The foot drive of a toy robot reduces a small motor's speed in four steps, and one double gear should serve at all three middle shafts. That makes 600,000 a year.

Teeth are module 0.5 at 20 degrees. Each step after the first is 35 to 12, with 11.75 mm between shafts. The motor's pinion has 10 teeth, profile shift +0.3, and drives the first gear at 11.25 mm. The last one drives a 35-tooth axle gear, shift −0.3, 4.6 mm wide.

The gears turn on fixed 2 mm steel pins. Along the pins, each large wheel starts 3.2 mm after the one before. From the start of its large wheel, a gear has 8 mm of length.

The first turns at 2,900 rpm. The last must pass 0.11 N m to the axle. Grease is put in once, and the drive should run quietly.

One gear for three places has to satisfy the hardest of them. The large wheel has 35 teeth and is 2.6 mm wide, which leaves 0.6 mm before the next one starts at 3.2. The 12-tooth pinion is 5.2 mm long, so that it covers the whole 4.6 mm of the axle gear. In all that is 7.8 mm.

Twelve teeth at 20 degrees would be undercut below a shift of (17 − 12) / 17 = 0.29, so the pinion has +0.3. The wheel has −0.3, which keeps the shaft distance at 11.75 mm.

At the last step the tooth force is 0.11 N m / 8.75 mm = 12.6 N. With a form factor of about 0.3, the tooth's root sees 12.6 / (4.6 × 0.5 × 0.3) = 18 MPa. Acetal bears that and runs well on a greased pin; the bore is 2.1 mm.

It is injection moulded through three pin gates on the web. They fill it evenly, so it comes out round and no tooth has a gate mark.

The model, in CadQuery:

```python
"""Cluster gear."""

import math
import cadquery as cq

MODULE = 0.5
PINION_TEETH = 12
WHEEL_TEETH = 35
SHIFT = 0.3
BACKLASH = 0.1
GEAR_W = 2.6
PINION_W = 5.2
GEAR_PIN = (2, 20)
GEAR_PLAY = 0.1


def polar(radius, angle):
    return radius * math.cos(math.radians(angle)), radius * math.sin(math.radians(angle))


def gear(count, shift, z0, z1):
    """Involute teeth at 20 degrees, one of them on +x."""
    pitch, pressure = MODULE * count / 2, math.radians(20)
    base, root, tip = pitch * math.cos(pressure), pitch - MODULE * (1.25 - shift), pitch + MODULE * (1 + shift)
    involute = lambda a: math.tan(a) - a
    half = lambda r: math.degrees((math.pi / 2 + 2 * shift * math.tan(pressure)) / count - BACKLASH / 4 / pitch + involute(pressure) - involute(math.acos(min(base / r, 1))))
    foot = max(root, base)
    middle = (2 * foot + tip) / 3
    teeth = cq.Workplane("XY", origin=(0, 0, z0)).moveTo(*polar(foot, -half(foot)))
    for k in range(count):
        at = 360 * k / count
        if k > 0:
            teeth = teeth.lineTo(*polar(foot, at - half(foot)))
        teeth = (
            teeth
            .threePointArc(polar(middle, at - half(middle)), polar(tip, at - half(tip)))
            .lineTo(*polar(tip, at + half(tip)))
            .threePointArc(polar(middle, at + half(middle)), polar(foot, at + half(foot)))
        )
        if root < base:
            teeth = (
                teeth
                .lineTo(*polar(root, at + half(foot)))
                .lineTo(*polar(root, at + 360 / count - half(foot)))
            )
    return teeth.close().extrude(z1 - z0)


bore = GEAR_PIN[0] + GEAR_PLAY

cluster = (
    gear(WHEEL_TEETH, -SHIFT, 0, -GEAR_W)
    .union(gear(PINION_TEETH, SHIFT, -GEAR_W, -GEAR_W - PINION_W))
    .faces(">Z")
    .workplane(origin=(0, 0, 0))
    .cskHole(bore, bore + 2 * 0.3, 90)
)

result = cluster
```
